- Purpose: the outer, load-bearing layer of a padded belt that ties a lifting suit's frame to the pelvis. A soft lining, 5 thick, is sewn inside it.
- Datum: the line through two pivot bolts, one at each hip.
- Pivots: spacers 12 across, on which the belt turns; a flange 22 across holds it from inside.
- Lining's outside: flat sides 324 apart, and a flat back 54 behind the bolts. In front it rounds inward and ends 113 ahead of the bolts, 48 short of the middle on each side. A buckle closes the gap; its straps, 50 wide, run over the outside of the belt's front corners and are sewn on only at the sides, from 38 to 22 ahead of the bolts, so that the belt's ends can overlap.
- The belt's middle height lies 11 above the bolts.
- Load: 170 N at each pivot.
- It must not fold under the load, and must not cut into ribs or thighs when the wearer stoops.
- 100 a year.

Webbing alone would bunch at the pivots, so the load layer is a broad, stiff fabric facing, 3 thick and 72 high. It is cut flat by laser, about 780 long, and set over a form, so it keeps the pelvis's shape when it is put on.

The form follows the lining: 75 inner radius at the front corners, 25 behind the hips, 65 into the flat back. The bolts come on the short flats at the sides, where the belt can lie against the pivots without twisting.

Each pivot hole is 12.2, to turn freely on the 12 mm spacer. Bearing pressure is 170 / (12 × 3) = 4.7 MPa. The holes sit 11 below the belt's middle, which leaves about 19 of fabric under them.

The four corners are rounded to 15, so that they don't dig in as the wearer stoops.

CAD program (build123d, mm):

```python
"""Waist belt. The origin lies on its inner face at mid-height, where the wearer's right side flat begins behind the front corner: x rearward, y down, z outward. The right bolt's axis is at x 37.6, y 11.2."""

import math
from build123d import *

LEAN = 57  # of the trunk, from upright


def way(degrees, y=0):
    """The direction in the side view that lies so many degrees above rearward."""
    return Vector(math.cos(math.radians(degrees)), y, math.sin(math.radians(degrees)))


def side_plane(origin, degrees):
    """A frame in the side view: its x lies so many degrees above rearward, its z a right angle further on."""
    return Plane(origin, x_dir=way(degrees), z_dir=way(degrees + 90)).location


def rod(d, z0, z1, at=(0, 0), place=Location()):
    """A cylinder that stands on (x, y) from z0 to z1."""
    return place * Solid.make_cylinder(d / 2, abs(z1 - z0), Plane((*at, min(z0, z1))))


def block(xs, ys, zs, place=Location()):
    """A box between the given pairs of coordinates."""
    return place * Solid.make_box(*(abs(b - a) for a, b in (xs, ys, zs)), Plane(tuple(min(p) for p in (xs, ys, zs))))


def prism(face, z0, z1, place=Location()):
    """A sketch in the xy plane, drawn out from z0 to z1."""
    return [place * Solid.extrude(Pos(0, 0, z0) * f, (0, 0, z1 - z0)) for f in face.faces()]


def polygon(points):
    return Face(Wire.make_polygon(points))


def neutral(radius, thick):
    return 0.38 if radius <= thick else 0.43 if radius <= 3 * thick else 0.5


def allowance(angle, radius, thick):
    return math.radians(abs(angle)) * (radius + neutral(radius, thick) * thick)


def unrolled(thick, legs, base=0):
    """Both ends and the bends (start, angle, radius, skew) of a strip. Its legs are (flat run, angle, inner radius, skew); leg number base begins at x = 0."""
    x, starts, bends = 0, [], []
    for run, *bend in legs:
        starts.append(x)
        x += run
        if bend:
            angle, radius, skew = (*bend, 0)[:3]
            bends.append((x, angle, radius, skew))
            x += allowance(angle, radius, thick) / math.cos(math.radians(skew))
    return -starts[base], x - starts[base], [(at - starts[base], *rest) for at, *rest in bends]


def legs_round(corners, thick):
    """The legs of a strip whose underside runs through (x, z) corners, each but the ends with its inner radius."""
    steps = [Vector(b[:2]) - Vector(a[:2]) for a, b in zip(corners, corners[1:])]
    turns = [math.degrees(math.atan2(a.cross(b).Z, a.dot(b))) for a, b in zip(steps, steps[1:])]
    backs = [0, *((c[2] + thick * (t > 0)) * math.tan(math.radians(abs(t) / 2)) for c, t in zip(corners[1:], turns)), 0]
    runs = [s.length - a - b for s, a, b in zip(steps, backs, backs[1:])]
    return [*((run, t, c[2]) for run, t, c in zip(runs, turns, corners[1:])), (runs[-1],)]


def curl(angle, radius, thick, share=1):
    """Where a bend that starts on the y axis has taken the strip, after that share of its angle."""
    axis = radius + thick if angle > 0 else -radius
    return Pos(0, 0, axis) * Rot(0, -angle * share, 0) * Pos(0, 0, -axis)


def flats(thick, bends):
    """Where each flat of a formed strip lies."""
    places = [Location()]
    for x, angle, radius, skew in bends:
        line = Pos(x, 0) * Rot(0, 0, skew)
        places.append(places[-1] * line * curl(angle, radius, thick) * Pos(-allowance(angle, radius, thick), 0) * line.inverse())
    still = places[sum(b[0] < 0 for b in bends)].inverse()
    return [still * p for p in places]


def formed(blank, thick, bends):
    """The flats and bends of a flat blank, formed."""
    rest, solids, places = blank, [], flats(thick, bends)
    for (x, angle, radius, skew), place in zip(bends, places):
        line, wide = Pos(x, 0) * Rot(0, 0, skew), allowance(angle, radius, thick)
        solids += prism(rest.cut(block((0, 2000), (-2000, 2000), (-1, 1), line)), 0, thick, place)
        rest = rest.cut(block((-2000, wide), (-2000, 2000), (-1, 1), line))
        shares = [(k / 10) ** 1.5 for k in range(11)]
        rims = (line.inverse() * blank).outer_wire().edges()
        spans = [sorted(p.Y for e in rims for p in e.find_intersection_points(Edge.make_line((wide * f, -2000), (wide * f, 2000)))) for f in shares]
        for k in range(0, len(spans[0]), 2):
            cuts = [place * line * curl(angle, radius, thick, f) * Wire.make_polygon([(0, y[k], 0), (0, y[k + 1], 0), (0, y[k + 1], thick), (0, y[k], thick)]) for f, y in zip(shares, spans)]
            if all(math.dist(y, spans[0]) < 1e-4 for y in spans):
                pivot = Axis((0, 0, radius + thick if angle > 0 else -radius), (0, -math.copysign(1, angle), 0))
                solids.append(Solid.revolve(Face(cuts[0]), abs(angle), pivot.located(place * line)))
            else:
                solids.append(Solid.make_loft(cuts))
    solids += prism(rest, 0, thick, places[-1])
    return solids[0].fuse(*solids[1:], tol=0.001)


def curve(points):
    """A smooth edge through the points; two give a straight one."""
    return Edge.make_spline([Vector(p) for p in points]) if len(points) > 2 else Edge.make_line(*points)


BELT_BOLT = (-36, 36)
BELT_Y = 170
STRAP_EYE = (-53, 170, 92)
STRAP_SLOPE = 19.5
TRUNK = side_plane((0, 0, 0), LEAN)  # x out of the back, z up the trunk
BELT_AT = Plane((BELT_BOLT[0], BELT_Y, BELT_BOLT[1]), x_dir=(1, 0, 0), z_dir=(0, -1, 0)).location
WEBBING, WEB = 25, 1.2
TWO_PLIES = 2 * WEB + 0.1  # a strap that hangs on a screw is doubled from its buckle back, box-stitched, and has an eyelet through both plies
TOP_EYELET, SEAT_EYELET = dict(bore=4.3, rim=11, sheet=0.3, roll=1.4), dict(bore=12.2, rim=23, sheet=0.4, roll=1.8)
BUCKLES = {25: dict(wide=31, high=8, long=49, socket=31, slot=3.5, bar=3.2, wall=1.4, ring=6), 50: dict(wide=57, high=10, long=78, socket=51, slot=4.6, bar=5, wall=1.8, ring=9)}
SEAT_WEBBING, LADDER = 38, dict(wide=44, long=32, bar=3.2)  # the seat strap, and its ladder locks, as high as a small buckle
BROAD, LINING, FACING = 50, 5, 3  # pads are spacer mesh under a stiff facing
PAD_THICK = LINING + FACING
LOOP_ANGLE, LOOP_TAIL, TAILS = 35, 7, {"shoulder": 20, "side": 130, "chest": 70, "waist": 10, "seat": 34, "holder": 44}


def loop(size, first=False, tail=LOOP_TAIL, gap=WEB + 0.1):
    """The legs of a loop round a buckle's bar; at the end of a strip they follow its last run. The tail lies gap above the strip."""
    r, back = BUCKLES[size]["high"] / 2 - WEB, math.radians(LOOP_ANGLE)
    slope = (r * (1 + math.cos(back)) - (2 + WEB) * (1 - math.cos(back)) - gap) / math.sin(back)
    return [(tail, -LOOP_ANGLE, 2), (slope, 180 + LOOP_ANGLE, r)] if first else [(180 + LOOP_ANGLE, r), (slope, -LOOP_ANGLE, 2), (LOOP_TAIL,)]


def looped(legs, size, start=True, end=True, tail=LOOP_TAIL):
    """The legs with a loop at either end; a run that ends in a loop ends under the bar's middle. A long tail at the start is there to set the length."""
    if end:
        turn, *rest = loop(size)
        legs = [*legs[:-1], (legs[-1][0], *turn), *rest]
    return [*(loop(size, True, tail) if start else []), *legs]


def loop_reach(r, slope, fold):
    """From the middle of a loop's bar to where its tail lies flat."""
    return (r + fold + WEB) * math.sin(math.radians(LOOP_ANGLE)) + slope * math.cos(math.radians(LOOP_ANGLE))


def tucked(legs, beyond=None):
    """A looped strip whose tail follows it round its first bend, and so far beyond."""
    (_, *fold), (slope, _, r), (run, angle, radius), (second, *_) = legs[:4]
    return [(beyond or second, -angle, radius + 2 * WEB + 0.1), (run - loop_reach(r, slope, fold[1]), *fold), *legs[1:]]


def folded(legs):
    """A strip that goes round a small buckle's bar, and lies back on itself all the way to its start."""
    *head, (run,) = legs
    turn, (slope, *fold), _ = loop(WEBBING, gap=TWO_PLIES - 2 * WEB)
    runs = [run - loop_reach(turn[1], slope, fold[1]), *(leg[0] for leg in head[::-1])]
    return [*head, (run, *turn), (slope, *fold), *((r, -angle, radius + TWO_PLIES - WEB) for r, (_, angle, radius) in zip(runs, head[::-1])), (runs[-1],)]


def doubled(legs):
    """The legs from one end to the middle of a strip, and their image."""
    runs = [leg[0] for leg in legs]
    return [*legs[:-1], *((run, *leg[1:]) for run, leg in zip([2 * runs[-1], *runs[-2::-1]], legs[-2::-1])), (runs[0],)]


def raised(legs, by):
    """The legs of a strip that lies round these, so much further out."""
    return [(run, bend[0], bend[1] + by) if bend else (run,) for run, *bend in legs]


def bars(size, dual=False):
    """From a buckle's joint to the middle of the socket's bar, and of the plug's. A dual buckle has a ladder lock in its socket too."""
    b = BUCKLES[size]
    return b["socket"] - b["bar"] / 2 + dual * (b["bar"] + b["slot"]), b["long"] - b["socket"] - b["bar"] / 2


SHOULDER_START = (-344, 258)
SHOULDER_CORNERS = [SHOULDER_START, (-430, 258, 60), (-500, 230, 42), (-500, 110, 150), (-484, -6, 14), (-402, -6)]
SHOULDER_OUTER = [(0, 20), (14, 40), (60, 62), (100, 99), (134, 123), (189, 130), (270, 146), (385, 151), (440, 151), (470, 148)]  # (along the pad, y)
SHOULDER_INNER = [(62, 0), (70, 20), (100, 41), (134, 62), (189, 76), (270, 82), (385, 100), (440, 113), (470, 124)]
TOP_RUNS = (WEBBING / 2, 24, 29)  # behind the screw, from there to the buckle, and on the pad
EYE_RUN, SIDE_FOLD, SIDE_LAP = 55, 14, 88
CHEST_HALF = 112
WAIST_HIGH, WAIST_MIDDLE, WAIST_Y = 72, 61, 157  # the band's height, its middle up the trunk, its inner face
WAIST_HALF = [(-97, 48), (-97, WAIST_Y, 70), (33, WAIST_Y, 20), (60, 108, 60)]  # (out of the back, y, radius)
WAIST_SEWN = 16  # each waist strap is sewn on only over this length of the side flat, just behind the front corner, so that the belt's ends can overlap: it shuts at 740 to 1100 round
SPACER = dict(d=12, long=BELT_Y - WAIST_Y - LINING, flange=22, thick=1.2)  # the belts turn on it; its flange and the sunk screw lie under the lining
SEAT_THICK = 2.5
SEAT_WIDTHS = (22, 32)
SEAT_END, SEAT_Y = 26, BELT_Y - TWO_PLIES - 2 * SEAT_EYELET["sheet"] - 0.1  # a tab ends two of its hole's diameters past the bolt, and lies over the waist strap's end
SEAT_HALF = [(-SEAT_END, SEAT_Y), (30, SEAT_Y, 20), (90, 122, 40), (110, 66, 70), (110, 0)]  # under tab and strap: (behind the bolt, y, radius)
SEAT_KEEPER = dict(wide=8, foot=2.5, angle=75, run=6)  # a loop on each side of the seat belt holds the strap and its tail down
LADDER_RUN, LADDER_SPAN = 16, LADDER["long"] - LADDER["bar"]  # from the tab's bend to the ladder lock's first bar, and on to its last; each lock takes in or lets out 40
THIGH_HALF = 80
THIGH_ROUND = 55
THIGH_FRONT = [(92, THIGH_HALF, 25), (174, -27, 24), (112, -THIGH_HALF, 40)]  # (forward of the pad, outward, radius)
PAD_HIGH, PAD_WALL, PAD_WRAP, PAD_WING, CUSHION = 70, 3, 62, 6, 6
CUFF_WIDE, CUFF_THICK, CUFF_R, CUFF_FLAT = 60, 3, 27, 14
FASTENER = 1  # thickness of each side of a hook-and-loop fastener, which holds 7 N a cm2 in shear
CUFF_INNER, CUFF_FASTENER = CUFF_R - 0.9, dict(wide=50, hook=70, loop=120)  # the radius of the end that lies inside; both sides go so many degrees round it: 25 cm2 hold 175 N, where the cuff pulls 42
CORD_X, CORD_Y = -519, 135  # the cord hangs here
HOLDER_RUN = 58
HOLDER_LOOP = loop(BROAD, gap=TWO_PLIES - 2 * WEB)  # the tail lies back on the strap; a crossed box stitch 20 x 30 in bonded polyester Tex 70 goes through both plies and the shoulder pad
CUFF_MIDDLE, CUFF_RISE, GUSSET = (-522, CORD_Y, -303), 51.5, (56, 13)  # of the forearm; the gusset's reach round the cuff and toward the elbow
CUFF_AT = side_plane(CUFF_MIDDLE, CUFF_RISE) * Pos(0, 0, CUFF_R + CUFF_THICK)  # on its crown: x toward the elbow
HOOK_LONG, HOOK_WIRE, HOOK_TOP = 50, 5, -140
EYELET = dict(bore=8, rim=14, dome=1.6, sheet=0.25, roll=1.2)
EYELET_Z = HOOK_TOP - HOOK_LONG + HOOK_WIRE + 0.3 - EYELET["bore"] / 2  # it hangs in the hook
HANGER_THICK, HANGER_WIDTHS, HANGER_START, HANGER_R = 2, (30, 24), -26, 8  # the hanger is sewn over the cuff's crown and takes the cord's pull into it
TAB_RUNS = (12, 30)


def thigh_corners():
    """From the middle of the buckle's flat round the thigh and back to it; the ends are left short for the buckle."""
    (a, b, c), gap = THIGH_FRONT, sum(bars(BROAD)) / 2
    along = (Vector(a[:2]) - Vector(b[:2])).normalized()
    middle = (Vector(a[:2]) + Vector(b[:2])) / 2 + along * 3
    return [tuple(middle + along * gap)[:2], a, (0, THIGH_HALF, THIGH_ROUND), (0, -THIGH_HALF, THIGH_ROUND), c, b, tuple(middle - along * gap)[:2]]


def clockwise(corners, thick):
    """Legs for a strip that lies outside its corners."""
    legs = legs_round(corners, thick)
    return legs if legs[0][1] < 0 else legs_round([(x, -z, *r) for x, z, *r in corners], thick)


def whole(half):
    return [*half, *((x, -y, *r) for x, y, *r in half[::-1])]


def faced(name, wide, legs, base):
    """A lining, and the facing that lies round it."""
    return {f"{name} lining": (LINING, wide, legs, base), name: (FACING, wide, raised(legs, LINING), base)}


def hanger_legs():
    """Along the crown, and then plumb under the hook to a rim's width past the eyelet."""
    back, top = (CUFF_AT.inverse() * Pos(CORD_X + HANGER_THICK / 2, CORD_Y, EYELET_Z + z) for z in (0, EYELET["rim"]))
    knee = back.position.X - back.position.Z * math.tan(math.radians(CUFF_RISE))
    return legs_round([(HANGER_START, 0), (knee, 0, HANGER_R), (top.position.X, top.position.Z)], HANGER_THICK)


WAIST_LEGS, SEAT_LEGS = clockwise(whole(WAIST_HALF), LINING), clockwise(SEAT_HALF, WEB)
WAIST_GAP = WAIST_HALF[0][1] - sum(bars(BROAD, True)) / 2  # from a buckle's bar to the belt's end
SIDE_RUN = (STRAP_EYE[2] - SHOULDER_CORNERS[-1][1] + PAD_THICK - SIDE_FOLD) / math.sin(math.radians(STRAP_SLOPE)) - EYE_RUN - sum(bars(WEBBING))
STRIPS = {
    **faced("shoulder pad", None, clockwise([(-c[0], *c[1:]) for c in SHOULDER_CORNERS], LINING), 0),
    "top strap": (WEB, WEBBING, folded([(sum(TOP_RUNS[:2]),)]), 0),
    "shoulder strap": (WEB, WEBBING, looped([(TOP_RUNS[2],)], WEBBING, end=False, tail=TAILS["shoulder"]), 2),
    "hip strap": (WEB, WEBBING, [*loop(BROAD, True), *looped([(EYE_RUN,)], WEBBING, start=False)], 2),
    **{f"{name} side strap": (WEB, WEBBING, looped([(SIDE_RUN, -90, SIDE_FOLD, s * (STRAP_SLOPE - 90)), (SIDE_LAP,)], WEBBING, end=False, tail=TAILS["side"]), 2) for name, s in (("left", -1), ("right", 1))},
    "chest strap": (WEB, WEBBING, looped([(CHEST_HALF - sum(bars(WEBBING)) / 2,)], WEBBING, end=False, tail=TAILS["chest"]), 2),
    **faced("waist belt", WAIST_HIGH, WAIST_LEGS, 1),
    "waist strap": (WEB, BROAD, tucked(looped(raised([(WAIST_LEGS[0][0] + WAIST_GAP, *WAIST_LEGS[0][1:]), (WAIST_SEWN,)], PAD_THICK), BROAD, end=False), TAILS["waist"]), 3),
    "seat tab": (WEB, SEAT_WEBBING, folded([SEAT_LEGS[0], (LADDER_RUN,)]), 0),
    "seat strap": (WEB, SEAT_WEBBING, doubled(tucked(looped([(SEAT_LEGS[1][0] - LADDER_RUN - LADDER_SPAN, *SEAT_LEGS[1][1:]), *SEAT_LEGS[2:]], WEBBING, end=False), TAILS["seat"])), 3),
    "seat belt": (SEAT_THICK, None, doubled(raised([(SEAT_LEGS[1][0] - LADDER_RUN, *SEAT_LEGS[1][1:]), *SEAT_LEGS[2:]], -SEAT_THICK)), 0),
    "seat keeper": (WEB, SEAT_KEEPER["wide"], doubled([(SEAT_KEEPER["foot"], SEAT_KEEPER["angle"], WEB), (WEB + 0.1, -SEAT_KEEPER["angle"], WEB), (SEAT_WEBBING / 2,)]), 0),
    "holder strap": (WEB, WEBBING, [(HOLDER_RUN, *HOLDER_LOOP[0]), HOLDER_LOOP[1], (TAILS["holder"],)], 0),
    "thigh strap": (WEB, BROAD, tucked(looped(clockwise(thigh_corners(), WEB), BROAD)), 5),
    "thigh cushion": (CUSHION, PAD_HIGH - 4, [(PAD_WING, -PAD_WRAP, THIGH_ROUND - PAD_WALL - CUSHION), (2 * (THIGH_HALF - THIGH_ROUND), -PAD_WRAP, THIGH_ROUND - PAD_WALL - CUSHION), (PAD_WING,)], 1),
    "cuff": (CUFF_THICK, CUFF_WIDE, [(CUFF_FLAT + 2, -180, CUFF_INNER), (CUFF_FLAT, -180, CUFF_INNER + CUFF_THICK / 2 + FASTENER),
                                     (CUFF_FLAT, -CUFF_FASTENER["hook"], CUFF_INNER + CUFF_THICK + 2 * FASTENER), (4,)], 1),
    "cuff hanger": (HANGER_THICK, None, hanger_legs(), 0),
    "cuff tab": (HANGER_THICK, HANGER_WIDTHS[1], [(TAB_RUNS[0], CUFF_RISE, HANGER_R), (TAB_RUNS[1],)], 0),
}
WAIST_AT = TRUNK * Plane((WAIST_HALF[0][0] + WAIST_HALF[1][2], WAIST_Y, WAIST_MIDDLE), x_dir=(1, 0, 0), z_dir=(0, 1, 0)).location


def strip_bends(name):
    thick, _, legs, base = STRIPS[name]
    return unrolled(thick, legs, base)


def strip_blank(name):
    """A strip's flat outline, with its holes."""
    (thick, wide), (start, end, bends) = STRIPS[name][:2], strip_bends(name)
    image = lambda points: [(x, -y) for x, y in points]
    holes = []
    if name.startswith("shoulder pad"):
        under = strip_bends("shoulder pad lining")[2]
        gain = lambda x: sum(min(max((x - u[0]) / allowance(*u[1:3], LINING), 0), 1) * (allowance(*b[1:3], thick) - allowance(*u[1:3], LINING)) for u, b in zip(under, bends))
        outer, inner = ([(x + gain(x), y) for x, y in edge] for edge in (SHOULDER_OUTER, SHOULDER_INNER))
        tip = [outer[-1], (end, (outer[-1][1] + inner[-1][1]) / 2), inner[-1]]
        blank = Face(Wire([*(curve(e) for e in (outer, image(outer), [*image(inner[:0:-1]), *inner], [outer[0], *image(outer[:1])])), *(Edge.make_three_point_arc(*e) for e in (tip, image(tip)))]))
    elif name == "seat belt":
        (narrow, broad), long = SEAT_WIDTHS, end - start
        edge = [(0, narrow), (25, narrow), (110, broad - 2), (long / 2, broad), (long - 110, broad - 2), (long - 25, narrow), (long, narrow)]
        blank = Face(Wire([curve(edge), curve(image(edge)), *(curve([e, (e[0], -e[1])]) for e in (edge[0], edge[-1]))]))
    elif name == "cuff hanger":
        (broad, narrow), eye = (w / 2 for w in HANGER_WIDTHS), end - EYELET["rim"]
        edge = [(start, broad), (bends[0][0] + allowance(*bends[0][1:3], thick) + 1, broad), (eye - 30, narrow), (end - narrow, narrow)]
        blank = Face(Wire([*Wire.make_polygon([*image(edge[::-1]), *edge], close=False).edges(), Edge.make_three_point_arc(edge[-1], (end, 0), *image(edge[-1:]))]))
        holes = [(eye, 0, EYELET["bore"] + 2 * EYELET["sheet"])]
    elif name == "cuff":
        (reach, out), y = GUSSET, wide / 2
        left, right = (CUFF_FLAT / 2 - reach, -y), (CUFF_FLAT / 2 + reach, -y)
        gusset = Edge.make_spline([left, (CUFF_FLAT / 2, -y - out), right], [(1, 0)] * 2)
        blank = Face(Wire([gusset, *Wire.make_polygon([right, (end, -y), (end, y), (start, y), (start, -y), left], close=False).edges()]))
    else:
        blank = polygon([(start, -wide / 2), (end, -wide / 2), (end, wide / 2), (start, wide / 2)])
    if name.startswith("waist belt"):
        blank, bolt = blank.fillet_2d(15, blank.vertices()), (WAIST_AT.inverse() * BELT_AT).position
        holes = [(x, bolt.Y, 4 if name.endswith("lining") else SPACER["d"] + 0.2) for x in (bolt.X, start + end - bolt.X)]  # only the key goes through the lining
    if name in ("top strap", "seat tab"):
        past, eye = (TOP_RUNS[0], TOP_EYELET) if name == "top strap" else (SEAT_END, SEAT_EYELET)
        blank, holes = blank.fillet_2d(wide / 2 - 0.5, blank.vertices()), [(x, 0, eye["bore"] + 2 * eye["sheet"]) for x in (past, end - past)]
    if name == "cuff tab":
        blank = blank.fillet_2d(wide / 2 - 2, blank.vertices().group_by(Axis.X)[-1])
    return blank, holes


name = "waist belt"

thick, bends = STRIPS[name][0], strip_bends(name)[2]
(blank, holes), places = strip_blank(name), flats(thick, bends)
with BuildPart() as piece:
    add(formed(blank, thick, bends))
    for x, y, d in holes:
        add(rod(d, -0.05, thick + 0.05, (x, y), places[sum(b[0] < x for b in bends)]), mode=Mode.SUBTRACT)

result = piece.part
```
